- A 40 kg cargo drone lands on two of these, on grass and loose stones, and may slide forward or back as it touches down.
- Datum: the middle of the piece's length, on its axis.
- Two legs of 25.4 mm tube come in from above, leaning 29 degrees inward, 307.5 mm either side of the middle. Their square-cut ends reach to 6 mm from the axis and are welded in.
- At least 900 mm must lie flat on the ground, for stability.
- Room: 1,400 mm in length.
- Worst load: 400 N on a single stone midway between the legs.
- Both ends are closed by separate plugs.
- Needed: ten a year.

A stone midway between the legs is the hard case: 400 N x 615 mm / 4 = 62 N m. A 31.75 x 1.2 mm tube has a section modulus of 848 mm³, so it sees 73 MPa. 6061-T4 yields at 110 MPa or more, and it takes the bends.

The flat part is 960 mm long. Beyond it both ends turn up by 25 degrees, in the plane of the leaning legs, since the drone may slide either way. Each tip's centre ends just over 40 mm above the axis, high enough to ride over stones. The bend radius is 200 mm, over six diameters, because so thin a wall would buckle in a tight bend. A 68 mm straight end follows each bend and leaves a round mouth for the plug. Overall the skid is about 1.27 m long.

The leg holes are 25.4 mm across and go through the upper wall only. The leg's end passes that wall all round, so the weld has a full seam, and the underside that rubs on the ground stays whole.

The part in CadQuery (millimetres):

```python
"""Skid, from the middle of its length, on its axis. Z points up along the legs, so on the drone it leans 29 degrees inward."""

from math import cos, radians, sin
import cadquery as cq

LIGHT_WALL = 1.2

HOOP_D = 25.4
HOOP_YS = (-410, 205)
SKID_D = 31.75
SKID_R = 200
SKID_FLAT = 960
SKID_RISE = 25
SKID_TIP = 68
SKID_Y = sum(HOOP_YS) / 2
LEG_SEAT = 6  # the leg ends so far from the skid's axis

rise = radians(SKID_RISE)
flat_y = SKID_FLAT / 2
bend_y = flat_y + SKID_R * sin(rise)
bend_z = SKID_R * (1 - cos(rise))
tip_y = bend_y + SKID_TIP * cos(rise)
tip_z = bend_z + SKID_TIP * sin(rise)

path = (
    cq.Workplane("YZ")
    .moveTo(-tip_y, tip_z)
    .lineTo(-bend_y, bend_z)
    .tangentArcPoint((-flat_y, 0), relative=False)
    .lineTo(flat_y, 0)
    .tangentArcPoint((bend_y, bend_z), relative=False)
    .lineTo(tip_y, tip_z)
    .wire()
)

tube = (
    cq.Workplane(cq.Plane(origin=(0, -tip_y, tip_z), xDir=(1, 0, 0), normal=(0, cos(rise), -sin(rise))))
    .circle(SKID_D / 2)
    .circle(SKID_D / 2 - LIGHT_WALL)
    .sweep(path)
)

# blind holes for the legs, through the upper wall only
holes = (
    cq.Workplane("XY", origin=(0, 0, SKID_D / 2))
    .pushPoints([(0, y - SKID_Y) for y in HOOP_YS])
    .circle(HOOP_D / 2)
    .extrude(-(SKID_D / 2 - LEG_SEAT + 1))
)

result = tube.cut(holes)
```
